A drone's camera turns on a level pitch axis between the arms of a fork. This part is the front half of its housing; 100,000 a year. Sizes in mm from the middle of that axis: x sideways, y forward, z up.

- Camera module: body 16 x 16, shoulder at y 4, 5.5 long behind it. Ahead of the shoulder, a barrel 12.4 across and 3 long, then a 9.6 lens to y 8.3. It weighs 4.5 g and must sit square and not turn.
- Glass window ahead of the lens: 13.3 across, 0.6 thick.
- Rear half: meets this part at y 0; four 1.2 thread-forming screws, pitch 0.25, from behind at x ±9.5, z ±4.3.
- Pivots, on the axis, entering the side walls: left, 5.0 round with flats 4.0 apart; right, 4.97 round with flats 4.6 apart. The flats face up and down.
- Fork: arms 23.9 apart, back 12.4 behind the axis.
- Motion: from 35° up to 125° down.

The lens has to stay square to its pivots in a thin shell, so the half is die-cast in aluminium A380 with 1.1 walls. It parts at the pitch axis. The pivots' flats run fore and aft, so each half closes over them and the casting has no undercut there.

The module's shoulder lies on a ring round a 12.5 bore, tied to the shell by bars. Beside it stand four bosses, 0.2 from the body at the parting face and closer toward the shoulder through their draft. They stop the module turning, and take the screws in drilled pilots. These are 1.1 across. The screws' thread has a mean diameter of 1.04, so in a pilot of 1.0 the aluminium that it pushes aside would find no room, and the screws would jam or shear.

The window lies 0.2 deep in a 13.4 rebate, safe from scratches. The ring round it is 15.4 across, with its face at y 9.4. Its edge sweeps a radius of 12.15, which still passes the fork's back when the camera looks down and aft.

CAD program (CadQuery, mm):

```python
"""Camera front. Here y points aft, so the brief's y 4 is -4."""

import math
import cadquery as cq

GAP = 0.05  # bond line
CAST_DRAFT = 2
CAM_Y = 12.6
CAM_R, CAM_HALF, CAM_ROUND, CAM_WALL = 10.2, 11.4, 3.4, 1.1
LENS_D, LENS_Y, WINDOW, BARREL = 15.4, 3.2, (13.3, 0.6), 9.6
MODULE, MODULE_Y, MODULE_BARREL = (16, 5.5), -4, 12.4  # the sensor's box: square, length; its shoulder from the pitch axis; the lens behind its nose
CAM_SCREW = (9.5, 4.3)
CAM_PILOT = (1.1, 3.2)  # over the mean diameter of the thread that the screws form
GM_HUB = 5
GM_FLATS = 4
IDLER_FLATS = 4.6

FORE = (0, -1, 0)
AFT = (0, 1, 0)


def slope(degrees):
    return math.tan(math.radians(degrees))


def flare(y, d, length, way, draft):
    """A round boss on the lens axis: d across at y, widening along way."""
    cone = cq.Solid.makeCone(d / 2, d / 2 + length * slope(draft), length, cq.Vector(0, y, 0), cq.Vector(*way))
    return cq.Workplane(obj=cone)


def double_d(d, flats, x0, x1):
    """A round along x with two flats that face z."""
    return (
        cq.Workplane("YZ", origin=(x0, 0, 0))
        .circle(d / 2)
        .extrude(x1 - x0)
        .intersect(cq.Workplane().box(30, 2 * d, flats))
    )


def camera_skin(wall=0.0):
    """A barrel with round shoulders and a flattened front; with a wall, the room in it."""
    r, half, front = CAM_R - wall, CAM_HALF - wall, LENS_Y - CAM_Y + 1 + wall
    barrel = (
        cq.Workplane("YZ", origin=(-half - 0.3, 0, 0))
        .circle(r)
        .extrude(2 * half + 0.6)
        .edges("%CIRCLE")
        .fillet(CAM_ROUND + 0.3 - wall)
    )
    side = [(6.8 - 0.2 * wall, front), (half - 0.16, front + 2.2), (half, 0), (half - 0.4, 11)]
    plan = (
        cq.Workplane("XY", origin=(0, 0, -11))
        .polyline(side + [(-x, y) for x, y in side[::-1]])
        .close()
        .extrude(22)
        .edges("|Z")
        .filter(lambda e: e.Center().y < -1)
        .fillet(3.4 - wall)
    )
    return barrel.intersect(plan)


def beside_module(inner, half):
    """A block at each screw, from inner outward and twice as high as half, drawn fore."""
    width, length = CAM_HALF + 2 - inner, CAM_R + 1
    by = length * slope(CAST_DRAFT)
    root = cq.Sketch().rect(width, 2 * half).vertices().fillet(0.5)
    end = cq.Sketch().rect(width + 2 * by, 2 * (half + by)).vertices().fillet(0.5 + by)
    block = (
        cq.Workplane("XZ")
        .placeSketch(root, end.moved(cq.Location(cq.Vector(0, 0, length))))
        .loft(ruled=True)
    )
    x, z = inner + width / 2, CAM_SCREW[1]
    return [block.translate((s * x, 0, t * z)) for s in (1, -1) for t in (1, -1)]


def make_camera_front():
    """The module's shoulder lies on a ring behind the lens, and the four bosses beside it keep it level."""
    face = LENS_Y - CAM_Y

    front = (
        camera_skin()
        .intersect(cq.Workplane().box(26, 13, 26).translate((0, -6.5, 0)))
        .union(flare(face, LENS_D, 5.6, AFT, 4))
        .cut(camera_skin(CAM_WALL))
    )

    # ring seat and bosses
    depth = MODULE_Y - face
    by = depth * slope(CAST_DRAFT)
    seat = (
        cq.Workplane("XZ", origin=(0, MODULE_Y, 0))
        .rect(9, 2 * CAM_R)
        .workplane(offset=depth)
        .rect(9 + 2 * by, 2 * (CAM_R + by))
        .loft(ruled=True)
    )
    ring = flare(MODULE_Y, MODULE_BARREL + 2.6, 5, FORE, CAST_DRAFT)
    room = camera_skin(CAM_WALL / 2)
    for feature in [ring, seat, *beside_module(MODULE[0] / 2 + 0.2, 1.4)]:
        front = front.union(feature.intersect(room))

    # The window's rebate, the lens's nose, and the bore that centres the barrel.
    window = cq.Workplane("XZ", origin=(0, face + WINDOW[1] + 0.2, 0)).circle(WINDOW[0] / 2 + GAP).extrude(6)
    nose = cq.Workplane("XZ", origin=(0, face + 1 + CAM_WALL, 0)).circle(BARREL / 2 + GAP).extrude(1 + CAM_WALL)
    bore = flare(face + 1 + CAM_WALL, MODULE_BARREL + 2 * GAP, 4, AFT, CAST_DRAFT)
    front = front.cut(window).cut(nose).cut(bore)

    # The pitch rotor's hub on the left and the idler pin on the right, each with its flats.
    x0, x1 = CAM_HALF - CAM_WALL - 1, CAM_HALF + 1
    front = front.cut(double_d(GM_HUB + 2 * GAP, GM_FLATS + 2 * GAP, x0, x1))
    front = front.cut(double_d(GM_HUB + 2 * GAP, IDLER_FLATS + 2 * GAP, -x1, -x0))

    pilots = (
        cq.Workplane("XZ")
        .rarray(2 * CAM_SCREW[0], 2 * CAM_SCREW[1], 2, 2)
        .circle(CAM_PILOT[0] / 2)
        .extrude(CAM_PILOT[1])
    )
    return front.cut(pilots)


result = make_camera_front()
```
